Please close the control box of an electric trolley. It sits under the cargo floor, where spray reaches it, and has to meet IP54.

The box is open at the top, 300 x 155 mm outside, with flanges 18 mm wide turned outward along its four sides. From the centre of the opening, its threads are M4: six at x = -120, 0 and 120 with y = ±87.5, and two at x = ±160, y = 0. A soft foam gasket, 23 mm wide, covers the flanges. Spacers 8 mm in diameter stop it at 2 mm thick, where it pushes back with about 5 kPa.

Nothing stands on the cover, and there are 30 mm free above it. It comes off only for repairs. Yearly need: 300.

With so little load, the cover only has to stay flat enough to keep the foam squeezed. A plain sheet of 5052 aluminium does that, laser-cut with no bends.

The thickness follows from the longest straight gap between screws, 120 mm. The foam under a 23 mm edge strip pushes with 0.12 N/mm. A strip 1.5 mm thick, held at both screws, bows by about 0.14 mm. The neighbouring sheet stiffens it further, so the gasket keeps nearly all its squeeze.

The outline is 336 x 191 mm, flush with the flanges, so no edge catches a hand or a cable. Corners are rounded to 18 mm. The eight holes are 4.5 mm, which gives the M4 screws 0.5 mm of play for the folded box. They are smaller than the 8 mm spacers, so each screw clamps metal on metal and cannot crush the foam.

The part in build123d (millimetres):

```python
"""Box lid."""

from build123d import *

SIDES = (1, -1)
BOX = (300, 155, 72)
BOX_T = 1.5
BOX_FLANGE = 18
BOX_SCREWS = [*[(x, s * (BOX[1] / 2 + 10)) for x in (-120, 0, 120) for s in SIDES], *[(s * (BOX[0] / 2 + 10), 0) for s in SIDES]]
BOX_COVER = (BOX[0] + 2 * BOX_FLANGE, BOX[1] + 2 * BOX_FLANGE)
size = BOX_COVER
radius = BOX_FLANGE
t = BOX_T
holes = BOX_SCREWS
d = 4.5
window = None

with BuildPart() as part:
    with BuildSketch():
        RectangleRounded(*size, radius)
        if window:
            RectangleRounded(*window, mode=Mode.SUBTRACT)
        with Locations(*holes):
            Circle(d / 2, mode=Mode.SUBTRACT)
    extrude(amount=t)

result = part.part
```
